The robot's neck needs a floor to stand on, between the two side ribs of the chest. Datum: the neck's axis, in the plane of the neck housing's foot.

The ribs' inner faces stand 181.9 mm to each side. M4 screws come through them 18 mm below the datum, 22 mm ahead and 24 mm behind. The housing's foot is 74 mm across, with a 42 mm pilot 2.5 mm long and four M5 on a 62 mm circle, ahead, behind and at both sides. A NEMA 17 stepper stands on top with its shaft down, 77.65 mm to the right: M3 on a 31 mm square, 22 mm pilot. Its belt needs 2 mm of adjustment each way. A driver board hangs 12 mm below, centred 75 mm to the left, on four M3 at 61 × 41 mm.

Someone may shove the head with 50 N, 182 mm above the datum, and the neck must stay upright. 150 a year.

Neck, motor and board all want the same flat face, and the ribs want two upright ones. That makes a plate with a flange bent down at each end, laser-cut and bent from 3 mm S235 and zinc plated. Steel is about three times as stiff as aluminium of the same thickness, which helps to keep the neck upright.

A sideways shove gives 50 × 182 = 9,100 N mm, half to each side. Beside the housing's foot about 3,600 N mm is left on a section 84 mm wide, 84 × 3² / 6 = 126 mm³, so 29 MPa.

The 42.2 mm hole centres the housing. The stepper's pilot and screw holes are slots with 4 mm of travel, so the belt is tightened by sliding the motor, without a separate tensioner.

The flanges are 27 mm deep and take clinch nuts, because nobody can hold a loose nut inside the chest. The board hangs on clinched standoffs.

CAD program (build123d, mm):

```python
"""Top plate. Its origin lies in its top face, on the pan axis."""

import math
from build123d import *

WALL = 3.5
BOND = 0.1  # glue line
CHEST_HALF = 196
CHEST_DRAFT = 3
NECK_X = 64
CLEAR = {3: 3.4, 4: 4.5, 5: 5.5, 6: 6.6, 8: 9, 10: 11}  # clearance holes
STANDOFF_D, CLINCH_D = 4.2, 5.4  # holes for M3 standoffs and clinch nuts, and for M4 clinch nuts


def corners(x, y, x0=0, y0=0):
    return [(x0 + i * x, y0 + j * y) for i in (-1, 1) for j in (-1, 1)]


def circle_of(r, count, start=0):
    return [(r * math.cos(math.radians(start + k * 360 / count)), r * math.sin(math.radians(start + k * 360 / count))) for k in range(count)]


TRAY_T = 2
SHELL_SCREW_OFF = 10
SHELL_BOSS_H = 8
RIB_Y = CHEST_HALF - (WALL + BOND) / math.cos(math.radians(CHEST_DRAFT)) - SHELL_SCREW_OFF * math.tan(math.radians(CHEST_DRAFT)) - SHELL_BOSS_H - TRAY_T  # inner face
TOP_Z, TOP_T, TOP_W, TOP_FLANGE = 1222, 3, 84, 27
TOP_SCREWS = [(NECK_X + x, TOP_Z - 18) for x in (-22, 24)]
HOUSING_PILOT = (42, 2.5)
HOUSING_SCREWS = circle_of(31, 4)
BELT_CENTRES = 77.65
STEPPER_SCREWS = corners(15.5, 15.5)
STEPPER_PILOT = 22
STEPPER_TRAVEL = 4
PAN_BOARD_Y = -75
PAN_BOARD_HOLES = corners(30.5, 20.5)
PAN_BOARD_SCREWS = [(x, PAN_BOARD_Y + y) for x, y in PAN_BOARD_HOLES]
UP = (0, 0, 1)


def facing(point, way=UP):
    """A place whose z points the given way."""
    return Plane(point, z_dir=way).location


def pierce(places, d, reach=15):
    with Locations(*places):
        Cylinder(d / 2, 2 * reach, mode=Mode.SUBTRACT)


def bent(points, t, radius=None):
    """The section of a sheet, t thick, whose middle runs through points."""
    radius, points = radius or t, [Vector(*p) for p in points]
    ways = [(b - a).normalized() for a, b in zip(points, points[1:])]
    lefts = [Vector(-w.Y, w.X) for w in ways]
    mitres = [lefts[0], *((a + b) / (1 + a.dot(b)) for a, b in zip(lefts, lefts[1:])), lefts[-1]]
    face = Face(Wire.make_polygon([p - m * t / 2 for p, m in zip(points, mitres)] + [p + m * t / 2 for p, m in zip(points, mitres)][::-1]))
    for k in range(1, len(points) - 1):
        inward = math.copysign(t / 2, ways[k - 1].cross(ways[k]).Z)
        for corner, r in ((points[k] + mitres[k] * inward, radius), (points[k] - mitres[k] * inward, radius + t)):
            face = face.fillet_2d(r, [face.vertices().sort_by_distance(corner)[0]])
    return face


def rib_places(points, y):
    """Places on both ribs, facing out, from points (x, z) of the side view."""
    return [facing((x, side * y, z), (0, side, 0)) for side in (-1, 1) for x, z in points]


t, y = TOP_T, RIB_Y - TOP_T / 2
with BuildPart() as plate:
    extrude(Plane.YZ * bent([(-y, -TOP_FLANGE), (-y, -t / 2), (y, -t / 2), (y, -TOP_FLANGE)], t), TOP_W / 2, both=True)
    pierce([(0, 0)], HOUSING_PILOT[0] + 0.2)
    pierce(HOUSING_SCREWS, CLEAR[5])
    pierce(PAN_BOARD_SCREWS, STANDOFF_D)
    with BuildSketch():
        with Locations((0, BELT_CENTRES)):
            SlotCenterToCenter(STEPPER_TRAVEL, STEPPER_PILOT + 0.4, rotation=90)
            with Locations(*STEPPER_SCREWS):
                SlotCenterToCenter(STEPPER_TRAVEL, CLEAR[3], rotation=90)
    extrude(amount=-t, mode=Mode.SUBTRACT)
    pierce(rib_places([(x - NECK_X, z - TOP_Z) for x, z in TOP_SCREWS], y), CLINCH_D, 3)

result = plate.part
```
